The upper housing of a round robot vacuum. Datum: floor and body's centre, nose toward -y.
- Meets the chassis at height 39: radius 122.5 behind, 111.5 in front, where a bumper moves. The flanks widen from x ±116.8 at y -25 to ±119.2 at y -7; feet ahead of the wheels reach x ±121, and feet behind them x ±120 and y 77.5.
- Six 2.9 mm screws come up through towers that seat the shell at height 50, in sockets 6.2 across and 1.5 deep, at (±50, -81.5), (±89.5, -5), (±60, 72.5).
- Wheels: 65 mm across, axle at y 33.8, height 32.5, outer faces at x ±120.
- A dust bin lifts straight out: radius 66 between y -55 and 8.5, with a tail 54 wide to y 33 and side latches, 13.2 wide and 8 degrees forward of the x axis, to radius 68.9.
- A battery, 68.4 x 18.8, stands at y 97 from height 28.2 to 65.6 and comes out upward.
- A 2 mm lid, 138 across with a tail over the rear edge, lies flush, held by 6 x 2 magnets at (±21, -61.3) and (±38, 48).
- A 35 mm key ring sits at y -76, round a 19.6 mm key whose foot is 22.4 across, at height 71.4.
- Two bumper arms, 14 wide and 2.5 thick, slide through the front wall at x ±32, on the seam.
- An exhaust grille, 122 wide, stands across the seam in the rear wall, from height 23.4 to 44.
- The battery plugs into a 5.8 x 10 socket at (38.5, 74), whose flange the shell holds down at height 52. A cover over battery and plug lies at height 67, on two 2.2 mm screws at (±41, 97).
- The wheels' gear cases reach height 59.8. A tab on each, at x ±94, rises to 62.4 and needs a stop on the shell when the wheel is overloaded.
- The chassis bulges past the front wall round the side brushes, radius 20.5 at (±69.5, -65.5), and round a sensor at the nose, to y -114; the shell covers both.
- Height limit 90. 60,000 a year.

The shell has to cover everything and still let bin, battery and lid out upward, so the openings for them face up and it draws straight from a mould. ABS, injection moulded, suits 60,000 a year; the walls are 2.2 mm.

The top is a shallow dome, 5.7 mm high over a radius of 100, and peaks at 81 with the lid on. The lid's seat is sunk 2.1 mm, so a 2 mm lid lies flush. Bosses hang from the roof to the six towers, and the screws enter from below, so no heads show on top.

The battery's well is part of the shell and widens upward by 0.7 degrees for release. The wheel arches have a radius of 34.5, which leaves 2 mm round the tyres. The bin's opening is 0.5 mm larger than the bin all round, except at the tips of the latches, which clear it by 0.2 mm. Under the key, a ledge catches it if someone treads on it. Each magnet sits in a blind pocket of its own.

The model, in FreeCAD:

```python
"""Top shell."""

import math
import FreeCAD as App
import Part
from FreeCAD import Vector

WALL = 2.2
DRAFT, LEAST_DRAFT = 0.7, 0.55
RIB = 1.4
SEAM = 39  # chassis meets top shell
HEIGHT = 81
BODY_R = 122.5
FRONT_R = 111.5  # the wall behind the bumper
FRONT_LEAN = 7
TONGUE_HALF, TONGUE_Y = 14, -117
CROWN = (100, 75.3)  # radius and height of the crease round the dome
SHOULDER_SLOPE, SHOULDER_R = 12, 10
FLANK = [(116.8, -25), (119.2, -7)]
CASE_SCREWS = [(50, -81.5), (89.5, -5), (60, 72.5)]
TOWER_TOP = 50
GRILLE_HALF, GRILLE_Z, GRILLE_FACE = 61, (23.4, 44), BODY_R - 0.2
GRILLE_LIP, GRILLE_LIP_ARC = 2, 50  # height and angle of the lips behind its long edges
BIG_PILOT = 2.3
BIG_BOSS = 5.8
SMALL_PILOT = 1.7
SMALL_BOSS = 4.4
AXLE_Y, WHEEL_R = 33.8, 32.5
WELL_X, WELL_R = 99, 34.5
ARCH_X, FENDER_END = 121, 77.5
DRIVE_X = 74
CASE_HIGH = 27.3
CASE_DEEP = 20
BRUSH_AT = (69.5, -65.5)
BULGE_R = 20.5
ARM_X = 32
ARM_T = 2.5
ARM_HALF = 7
ARM_PLAY = 0.8  # each side, in the top shell's notch: room for the bumper to skew under a blow at one side
LID_R, LID_T, LID_TAB, LID_HEM = 69, 2, [(48, 45), (56, 125)], 48
MAGNETS, MAGNET, MAGNET_GAP, MAGNET_SUNK = [(21, -61.3), (38, 48)], (6, 2), 0.3, 4
KEY_Y = -76
KEY_D = 19.6
BEZEL_D = 35
BEZEL_TUBE = 23.6
KEY_SEAT = 76
KEY_LEDGE = 70.7
BIN_R = 66
BIN_Y = (-55, 8.5)
BIN_GAP = 0.4
LATCH_ANGLE = 8
LATCH_HALF = 6.6
TRAY_HALF = 27
TRAY_END = 33
BATTERY_Y, BATTERY, BATTERY_Z = 97, (68.4, 18.8, 37.4), 28.2
BATTERY_COVER_Z = 67
BATTERY_SCREW = (41, 97)
BATTERY_COVER = [(48, 58.5), (48, 96.5), (36.5, 109), (-36.5, 109), (-45.5, 99), (-45.5, 84), (29, 84), (29, 58.5)]
BAY, BAY_Z = (30.5, 46.5, 60, 91), 54.6  # finger room round the plug of the pack
INLINE = (5.8, 10, 12)
INLINE_AT = (38.5, 74)


def tan(angle):
    return math.tan(math.radians(angle))


def both(*points):
    """Points on the left side, each followed by its mirror image."""
    return [(side * x, y) for x, y in points for side in (1, -1)]


def whole(half):
    """A symmetric outline from the corners of its left half."""
    return [*half, *[(-x, y) for x, y in reversed(half)]]


LATCH_FRAMES = [-LATCH_ANGLE, 180 + LATCH_ANGLE]
ORIGIN = [(0, 0)]


def spun(shape, angle):
    return shape.rotated(Vector(0, 0, 0), Vector(0, 0, 1), angle)


def join(first, *others):
    return first.multiFuse(list(others)).removeSplitter()


def wire(turns):
    """A closed wire; each turn is a sharp corner (one point) or an arc (start, middle and end)."""
    edges = []
    for last, turn_points in zip([turns[-1], *turns[:-1]], turns):
        if (turn_points[0] - last[-1]).Length > 1e-6:
            edges.append(Part.makeLine(last[-1], turn_points[0]))
        if len(turn_points) == 3:
            edges.append(Part.Arc(*turn_points).toShape())
    return Part.Wire(edges)


def rounded(before, corner, after, r):
    """The arc that rounds a corner, or the corner itself if r is 0."""
    if r == 0:
        return [corner]
    u = (before - corner).normalize()
    v = (after - corner).normalize()
    half = u.getAngle(v) / 2
    reach = r / math.tan(half)
    middle = (u + v).normalize() * (r / math.sin(half) - r)
    return [corner + u * reach, corner + middle, corner + v * reach]


def swell(corners, grow):
    """Moves the sides of an outline out; the arcs at its corners keep their centres."""
    moved = []
    for (x0, y0, _), (x, y, r), (x1, y1, _) in zip([corners[-1], *corners[:-1]], corners, [*corners[1:], corners[0]]):
        a, b = math.hypot(x - x0, y - y0), math.hypot(x1 - x, y1 - y)
        ux, uy, vx, vy = (x - x0) / a, (y - y0) / a, (x1 - x) / b, (y1 - y) / b
        k = grow / (1 + ux * vx + uy * vy)
        if r > 0:
            r += grow if ux * vy - uy * vx > 0 else -grow
        moved.append((x + k * (uy + vy), y - k * (ux + vx), r))
    return moved


def rectangle(x0, x1, y0, y1, r=0.0):
    """Outlines are lists of corners (x, y, radius), anticlockwise."""
    return [(x0, y0, r), (x1, y0, r), (x1, y1, r), (x0, y1, r)]


def centred(width, length, at=(0, 0)):
    x, y = at
    return rectangle(x - width / 2, x + width / 2, y - length / 2, y + length / 2)


def polygon(points, r=0.0, grow=0.0):
    turning = sum(a[0] * b[1] - a[1] * b[0] for a, b in zip(points, [*points[1:], points[0]]))
    sharp = [(x, y, 0) for x, y in (points if turning > 0 else points[::-1])]
    return [(x, y, r) for x, y, _ in swell(sharp, grow)]


def drawn(corners, z):
    points = [Vector(x, y, z) for x, y, _ in corners]
    return wire([
        rounded(before, at, after, corner[2])
        for before, at, after, corner in zip([points[-1], *points[:-1]], points, [*points[1:], points[0]], corners)
    ])


def ends(z0, z1, draft, at=None):
    """The heights of both ends, the lower first, each with how far the drafted sides stand out there."""
    at = z0 if at is None else at
    slope = tan(draft) if z1 > z0 else -tan(draft)
    return [(z, (at - z) * slope) for z in sorted((z0, z1))]


def prism(outline, z0, z1, draft=0.0, at=None):
    """The outline drawn from z0 to z1, narrowing that way by the draft; it has its own size at height `at`, or at z0."""
    if not draft:
        return Part.Face(drawn(outline, min(z0, z1))).extrude(Vector(0, 0, abs(z1 - z0)))
    return Part.makeLoft([drawn(swell(outline, out), z) for z, out in ends(z0, z1, draft, at)], True, True)


def rods(places, d, z0, z1, draft=0.0, at=None):
    """Round solids, drafted like a prism."""
    (low, low_out), (high, high_out) = ends(z0, z1, draft, at)
    if not draft:
        return [Part.makeCylinder(d / 2, high - low, Vector(x, y, low)) for x, y in places]
    return [Part.makeCone(d / 2 + low_out, d / 2 + high_out, high - low, Vector(x, y, low)) for x, y in places]


def boss(places, d, z0, z1, draft=DRAFT):
    """Round posts that rise from z0 and are d across at their ends, z1."""
    return rods(places, d, z0, z1, draft, at=z1)


def hole(places, d, z0, z1, draft=0.0):
    """Holes that are d across at their mouths, z0."""
    return rods(places, d, z0, z1, draft)


def pilot(places, d, z0, z1):
    """Cored holes for thread-forming screws."""
    return hole(places, d, z0, z1, LEAST_DRAFT)


def turn(profile, arc=360, toward=0):
    """Revolves (radius, height) corners about the upright axis; a part of a turn lies evenly about the direction `toward`."""
    points = [Vector(x, 0, z) for x, z in profile]
    face = Part.Face(Part.makePolygon([*points, points[0]]))
    return spun(face.revolve(Vector(0, 0, 0), Vector(0, 0, 1), arc), toward - arc / 2)


def bin_outline(grow, z):
    """The bin with its tray, from arcs (x, y, radius, first and last angle)."""
    inner = BIN_R - 6
    low, high = math.asin((BIN_Y[0] + 6) / inner), math.asin((BIN_Y[1] - 6) / inner)
    half = [
        (inner * math.cos(low), BIN_Y[0] + 6, 6 + grow, -math.pi / 2, low),
        (0, 0, BIN_R + grow, low, high),
        (inner * math.cos(high), BIN_Y[1] - 6, 6 + grow, high, math.pi / 2),
        (TRAY_HALF + 4, BIN_Y[1] + 4, 4 - grow, -math.pi / 2, -math.pi),
        (TRAY_HALF - 5, TRAY_END - 5, 5 + grow, 0, math.pi / 2),
    ]
    arcs = half + [(-x, y, r, math.pi - b, math.pi - a) for x, y, r, a, b in reversed(half)]
    return wire([
        [Vector(x + r * math.cos(t), y + r * math.sin(t), z) for t in (a, (a + b) / 2, b)]
        for x, y, r, a, b in arcs
    ])


def bin_room(grow, z0, z1):
    return Part.makeLoft([bin_outline(grow + out, z) for z, out in ends(z0, z1, -DRAFT)], True, True)


def latch_rooms(grow, z0, z1):
    half = LATCH_HALF + 0.6 + grow
    # the cone's seam is turned away from the latch
    outer = spun(rods(ORIGIN, 2 * (BIN_R + 3.1 + grow), z0, z1, -DRAFT)[0], 90)
    room = outer.common(prism(rectangle(BIN_R - 3, BIN_R + 9, -half, half), z0, z1, -DRAFT))
    return [spun(room, angle) for angle in LATCH_FRAMES]


def plan_of_rear(inset):
    corners = polygon(whole([*FLANK, (FLANK[1][0], 130)]))
    return swell([(x, y, 3.5 if y == FLANK[0][1] else 0) for x, y, _ in corners], -inset)


def plan_of_fenders(inset):
    """The feet behind the wheels."""
    foot = [(80, AXLE_Y), (ARCH_X - 1, AXLE_Y), (ARCH_X - 1, FENDER_END - 4), (ARCH_X - 4.5, FENDER_END), (80, FENDER_END)]
    return [polygon([(side * x, y) for x, y in foot], grow=-inset) for side in (1, -1)]


def plan_of_front_feet():
    foot = [(FLANK[1][0] - 1.5, -8), (ARCH_X, -5), (ARCH_X, 3), (FLANK[1][0] - 1.5, 3)]
    return [polygon([(side * x, y) for x, y in foot]) for side in (1, -1)]


def grille_lip(edge, way):
    """Stands in a shell's notch at the height `edge` and backs that long edge of the grille; its chamfer leads the grille in."""
    r = GRILLE_FACE - 2.2
    profile = [(r - RIB - 0.1, -1.7), (r + 0.9, -1.7), (r + 0.9, 0), (r, 0), (r - 0.03, GRILLE_LIP - 0.6), (r - 0.4, GRILLE_LIP), (r - RIB, GRILLE_LIP)]
    return turn([(x, edge + way * z) for x, z in profile], arc=GRILLE_LIP_ARC, toward=90)


def dome_z(r):
    """Height of the top at radius r, inside the crease."""
    ball = (CROWN[0] ** 2 + (HEIGHT - CROWN[1]) ** 2) / (2 * (HEIGHT - CROWN[1]))
    return HEIGHT - ball + math.sqrt(ball * ball - r * r)


def dome(inset):
    """The round body over the seam, moved in by inset."""
    low = SEAM - inset
    wall = lambda z: BODY_R - inset - (z - SEAM) * tan(1)
    corner_z = CROWN[1] - inset - (wall(70) - CROWN[0]) * tan(SHOULDER_SLOPE)
    top = [Vector(r, 0, dome_z(r) - inset) for r in (0, CROWN[0] / 2, CROWN[0])]
    foot = Vector(wall(low), 0, low)
    shoulder = rounded(top[-1], Vector(wall(corner_z), 0, corner_z), foot, SHOULDER_R - inset)
    profile = Part.Face(wire([top, shoulder, [foot], [Vector(0, 0, low)]]))
    return spun(profile.revolve(Vector(0, 0, 0), Vector(0, 0, 1), 360), -90)


def arches(r, low, x0, x1):
    """Round blocks over both wheels, cut off level at the height `low`."""
    half = math.sqrt(r * r - (low - WHEEL_R) ** 2)
    solids = []
    for x in (x0, -x1):
        arc = [Vector(x, AXLE_Y + half, low), Vector(x, AXLE_Y, WHEEL_R + r), Vector(x, AXLE_Y - half, low)]
        solids.append(Part.Face(wire([arc])).extrude(Vector(x1 - x0, 0, 0)))
    return solids


def wheel_walls():
    """Three walls round each wheel, from the seam up to the dome."""
    around = lambda grow, at: centred(40 + 2 * grow, 2 * (WELL_R + grow), at)
    return [
        prism(around(1.3, at), SEAM, HEIGHT, -LEAST_DRAFT).cut(prism(around(0, at), SEAM, HEIGHT, LEAST_DRAFT))
        for at in both((WELL_X + 20, AXLE_Y))
    ]


def wheel_arches():
    between = prism(centred(2 * WELL_X, 200), SEAM - 6, HEIGHT, -LEAST_DRAFT, at=SEAM)
    return [arch.cut(between) for arch in arches(WELL_R, SEAM - 5, WELL_X - 1, 130)]


def battery_well(grow):
    low = BATTERY_Z - grow
    well = prism(centred(BATTERY[0] + 0.6 + 2 * grow, BATTERY[1] + 0.4 + 2 * grow, (0, BATTERY_Y)), low, HEIGHT, -DRAFT, at=BATTERY_Z + 6)
    long_edges = [e for e in well.Edges if e.BoundBox.ZMax < low + 0.1 and e.BoundBox.XLength > 1]
    well = well.makeFillet(8.5 + grow, long_edges)
    bay = prism(rectangle(BAY[0] - grow, BAY[1] + grow, BAY[2] - grow, BAY[3] + grow, 1 + grow), BAY_Z - grow, HEIGHT, -DRAFT, at=BAY_Z)
    return join(well, bay)


def top_body(inset):
    """The top shell as one solid, moved in from its skin by inset."""
    w, low = inset, SEAM - inset
    plan = join(
        rods(ORIGIN, 2 * (FRONT_R - w), low - 1, HEIGHT + 1, FRONT_LEAN, at=SEAM)[0],
        prism(plan_of_rear(w), low - 1, HEIGHT + 1, 1, at=SEAM),
    )

    # the round part of the lid has its seam inside the tab
    lid_seat = join(
        spun(rods(ORIGIN, 2 * (LID_R + 0.3 + w), HEIGHT + 1, LID_HEM - 0.6 - w, DRAFT, at=LID_HEM)[0], 90),
        prism(polygon(whole(LID_TAB), grow=0.3 + w), HEIGHT + 1, LID_HEM - 0.6 - w, DRAFT, at=LID_HEM),
    ).cut(dome(LID_T + 0.1 + w))

    width = prism(centred(2 * (ARCH_X - w), 200), low - 1, HEIGHT, DRAFT, at=SEAM)
    fenders = [arch.common(width) for arch in arches(WELL_R + WALL - 1.1 * w, low, 85, ARCH_X + 1)]

    slope = [(FENDER_END + 1, 44 - w), (FENDER_END - 20, 52 - w), (0, 52 - w), (0, 60), (FENDER_END + 1, 60)]
    slope = [Vector(-130, y, z) for y, z in slope]
    above = Part.Face(Part.makePolygon([*slope, slope[0]])).extrude(Vector(260, 0, 0))
    feet = [prism(foot, low, 55, 1, at=SEAM).cut(above) for foot in plan_of_fenders(w)]

    body = join(dome(w).common(plan), *fenders, *feet)
    body = body.cut(lid_seat)
    body = body.cut(prism(polygon(BATTERY_COVER, 2.3, 0.4 + w), HEIGHT, BATTERY_COVER_Z - w, 1, at=BATTERY_COVER_Z))
    return body.cut(battery_well(w)).removeSplitter()


MAGNET_PLACES = [(at, dome_z(math.hypot(*at)) - MAGNET_SUNK) for at in both(*MAGNETS)]  # each with the height of the lid magnet's face

trim = turn([(LID_R + 1.4, dome_z(LID_R) - 0.8), (LID_R + 1.9, dome_z(LID_R + 2) + 0.5), (77.4, dome_z(77.4) + 0.5), (78.4, dome_z(78.4) - 0.8)], toward=-90)
trim = trim.cut(prism(polygon(whole(LID_TAB), grow=1.3), 70, HEIGHT))

brims = rods(both(BRUSH_AT), 2 * BULGE_R, SEAM, SEAM + WALL)
brims.append(prism(rectangle(-TONGUE_HALF, TONGUE_HALF, TONGUE_Y, -100, 2.6), SEAM, SEAM + WALL))
inside = hole(ORIGIN, 2 * (FRONT_R - WALL / 2 - 0.3), SEAM, SEAM + WALL)[0]
brims = [brim.cut(inside) for brim in brims]

fittings = boss(both(*CASE_SCREWS), BIG_BOSS, HEIGHT, TOWER_TOP, LEAST_DRAFT)
fittings += boss(both(BATTERY_SCREW), SMALL_BOSS + 0.4, BATTERY_COVER_Z, BATTERY_COVER_Z - 7)
fittings += boss([(0, KEY_Y)], BEZEL_D + 3, HEIGHT, KEY_SEAT - WALL)
fittings += boss([(0, KEY_Y)], BEZEL_TUBE + 3, HEIGHT, KEY_LEDGE - 1.4)
for at, z in MAGNET_PLACES:
    fittings += boss([at], MAGNET[0] + 5.4, HEIGHT, z - MAGNET_GAP - MAGNET[1] - 1.2)
fin = DRIVE_X + CASE_DEEP - 0.4
for at in both((fin - 4.5, AXLE_Y)):
    fittings.append(prism(centred(9, RIB, at), WHEEL_R + CASE_HIGH + 0.4, HEIGHT, -LEAST_DRAFT))
fittings.append(bin_room(BIN_GAP + 1.9, 66.5, HEIGHT))
fittings += latch_rooms(1.8, 66.5, HEIGHT)
fittings += wheel_walls()
fittings = join(*fittings).common(top_body(WALL / 2))

battery_box = battery_well(WALL).cut(battery_well(0))
battery_box = battery_box.cut(prism(centred(100, 300), SEAM, HEIGHT))

shell = join(top_body(0), *[prism(foot, SEAM, 45, 1) for foot in plan_of_front_feet()])
shell = shell.cut(top_body(WALL))
shell = join(shell, trim, *brims, battery_box, fittings)

cuts = wheel_arches()
# the crease's groove, which runs out toward the tail
cuts.append(turn([(CROWN[0] - 0.8, CROWN[1] + 0.4), (CROWN[0], CROWN[1] - 0.6), (CROWN[0] + 0.9, CROWN[1] + 0.2)], arc=275, toward=-90))
# bin opening, key seat with a ledge against overload, seats of the magnets
cuts.append(bin_room(BIN_GAP + 0.1, 66, HEIGHT + 1))
cuts += latch_rooms(0, 66, HEIGHT + 1)
cuts += hole([(0, KEY_Y)], BEZEL_D + 0.8, HEIGHT, KEY_SEAT)
cuts += rods([(0, KEY_Y)], BEZEL_TUBE + 0.2, KEY_LEDGE, HEIGHT, -LEAST_DRAFT)
cuts += hole([(0, KEY_Y)], KEY_D - 0.6, HEIGHT, KEY_LEDGE - 2)
for at, z in MAGNET_PLACES:
    cuts += hole([at], MAGNET[0] + 3, HEIGHT, z - MAGNET_GAP)
    cuts += hole([at], MAGNET[0] + 0.15, HEIGHT, z - MAGNET_GAP - MAGNET[1])
# the bay's floor comes down over the battery socket, which a funnel leads in, and traps its flange
opening = centred(INLINE[0] + 0.6, INLINE[1] + 0.6, INLINE_AT)
cuts.append(prism(opening, BAY_Z - WALL, BAY_Z))
cuts.append(prism(opening, BAY_Z - WALL, BAY_Z - 1, 30, at=BAY_Z - 1))
# notches for the bumper arms and the grille
for x in (ARM_X, -ARM_X):
    cuts.append(prism(rectangle(x - ARM_HALF - ARM_PLAY, x + ARM_HALF + ARM_PLAY, -115, -95), SEAM - 1, SEAM + ARM_T + 0.3))
notch = prism(rectangle(-GRILLE_HALF - 0.2, GRILLE_HALF + 0.2, 100, 130), SEAM - 1, GRILLE_Z[1] + 0.3, DRAFT, at=GRILLE_Z[1])
cuts.append(notch.cut(rods(ORIGIN, 2 * (BODY_R - 4), SEAM - 1, GRILLE_Z[1] + 0.3, -DRAFT, at=GRILLE_Z[1])[0]))
for tool in cuts:
    shell = shell.cut(tool)

shell = shell.fuse(grille_lip(GRILLE_Z[1] + 0.3, -1))
pilots = pilot(both(*CASE_SCREWS), BIG_PILOT, TOWER_TOP, TOWER_TOP + 22)
pilots += pilot(both(BATTERY_SCREW), SMALL_PILOT, BATTERY_COVER_Z, BATTERY_COVER_Z - 8)
for tool in pilots:
    shell = shell.cut(tool)

result = shell.removeSplitter()
Part.show(result)
```
